A belt drive's solid shaft sits in the hollow shaft of a worm gearbox and has to be held there endwise by a part at the rear. The hollow shaft is 25 mm outside with a 14 mm bore and a keyway 2.3 mm deep; its end is flush with the fixed housing, which begins at 25.1 mm diameter, while the solid shaft ends 1 mm inside it, has an M6 thread 14 mm deep in that end, and carries a 20 mm collar that bears on the hollow shaft's front. Both turn together at up to 600 mm/s / 100 mm = 6 turns a second, in either direction, with keys taking the torque; 60 sets are built each year, for indoor use.

What is needed is a stiff washer: an M6 screw pulls the solid shaft toward it until the collar seats at the front. A standard M6 washer is 12 mm across and would drop into the 14 mm bore.

The outside diameter is 24 mm. That reaches 2.7 mm past the bottom of the keyway, so the plate bears all round, and it stays inside the 25 mm hollow shaft. Any wider than that, it would rub on the housing, which is flush and stands still.

The screw pulls in the middle and the support starts at the bore's edge, so the plate is bent like a small bridge. I make it 4.76 mm thick, three times a normal washer. Because the solid shaft ends 1 mm inside, the plate clamps the hollow shaft and not the shaft's own end.

It is laser-cut from S235 with a 6.6 mm hole and zinc-plated; no face needs turning.

The part in build123d (millimetres):

```python
"""Shaft end plate."""

from math import radians, sin, tan
from build123d import *

STRAP_T = 4.76
CLEAR = {3: 3.4, 4: 4.5, 5: 5.5, 6: 6.6, 8: 9, 10: 11, 16: 17.5}


def outline(corners):
    """A face from corners (u, v), or (u, v, radius) where the corner is rounded."""
    points, runs = [Vector(c[0], c[1]) for c in corners], []
    for k, (p, corner) in enumerate(zip(points, corners)):
        if len(corner) < 3 or not corner[2]:
            runs.append([p])
            continue
        a, b = (points[k - 1] - p).normalized(), (points[(k + 1) % len(points)] - p).normalized()
        half, r = radians(a.get_angle(b)) / 2, corner[2]
        runs.append([p + a * (r / tan(half)), p + (a + b).normalized() * (r / sin(half) - r), p + b * (r / tan(half))])
    edges = []
    for run, following in zip(runs, runs[1:] + runs[:1]):
        if len(run) == 3:
            edges.append(Edge.make_three_point_arc(*run))
        if (following[0] - run[-1]).length > 1e-6:
            edges.append(Edge.make_line(run[-1], following[0]))
    return Face(Wire(edges))


def turn(profile, mode=Mode.ADD):
    """Revolves a profile of (radius, z) corners about Z."""
    with BuildSketch(Plane.XZ) as sketch:
        add(outline(profile))
    revolve(sketch.sketch, Axis.Z, mode=mode)


def shaft(*steps, bore=0, edge=0.5):
    """A turned piece from steps (diameter, from, to), with both ends chamfered."""
    rim = [p for d, a, b in steps for p in ((d / 2, a), (d / 2, b))]
    (r0, z0), (r1, z1) = rim[0], rim[-1]
    if edge:
        rim = [(r0 - edge, z0), (r0, z0 + edge), *rim[1:-1], (r1, z1 - edge), (r1 - edge, z1)]
    turn([(bore / 2, z0), *rim, (bore / 2, z1)])


bore = CLEAR[6]
outside = 24
length = STRAP_T

with BuildPart() as p:
    shaft((outside, 0, length), bore=bore, edge=0)

result = p.part
```
